- One pole of the charging point on the back of an indoor robot. The robot backs up to a dock, whose sprung plate presses on this part.
- Current: 8 A for about 5 hours each night.
- It sits in a plastic wall 5 mm thick, in a 6.3 mm hole. The hole lies 19 mm from the wall's side edge and 72 mm from the other pole.
- The plate must meet it before it meets the wall.
- Inside, an M6 ring terminal 0.8 mm thick brings the lead. The terminal's pressure must not depend on the plastic, which creeps.
- The face is wiped at each docking and touched by hands; it must not tarnish.
- Yearly need: 120, two to a robot.

A round head on a threaded stud does nearly the whole job, so it is turned from brass bar. Brass C360 cuts cleanly and conducts well. Nickel plating, 5 µm, keeps the face from tarnishing.

The head is 18 mm across, a broad target for a robot that never parks twice in the same place. It stands 4 mm proud of the wall, and a 1 mm chamfer lets the sprung plate slide on.

The M6 stud is 18 mm long. It passes the 5 mm wall and takes a thin nut of 3 mm, which holds the contact in place. The terminal follows, clamped between that nut and a lock nut. Metal presses on metal, and the stud's end still comes through.

With a head that is round and smooth all the way, nothing would hold the contact while the nuts are tightened: the lock nut would drag the stud round with it, and the terminal might stay loose. So the head has two opposite flats, milled 17 mm apart, for a spanner. They are 0.5 mm deep and leave half of the chamfer there.

A relief, 4.6 mm across and 2.5 mm long, lets the threading tool run out under the head. It is the narrowest place: 8 A / 16.6 mm² = 0.5 A/mm², which stays cool.

CAD program (CadQuery, mm):

```python
"""Charging contact."""

import cadquery as cq

CONTACT_D = 18
CONTACT_H = 4
CONTACT_STUD = 18
CONTACT_FLATS = 17  # across the head, for a spanner that holds it while the nuts are tightened

CONTACT_NECK = (4.6, 2.5)  # thread relief
CONTACT_PROFILE = [(0, -CONTACT_STUD), (2.2, -CONTACT_STUD), (3, 0.8 - CONTACT_STUD), (3, -CONTACT_NECK[1]), (CONTACT_NECK[0] / 2, -CONTACT_NECK[1]), (CONTACT_NECK[0] / 2, 0),
                   (CONTACT_D / 2, 0), (CONTACT_D / 2, CONTACT_H - 1), (CONTACT_D / 2 - 1, CONTACT_H), (0, CONTACT_H)]

result = (
    cq.Workplane("XZ")
    .polyline(CONTACT_PROFILE)
    .close()
    .revolve(360, (0, 0), (0, 1))
    .intersect(cq.Workplane("XY").box(CONTACT_FLATS, 2 * CONTACT_D, 3 * CONTACT_STUD))  # leaves the two flats; the stud lies well inside
)
```
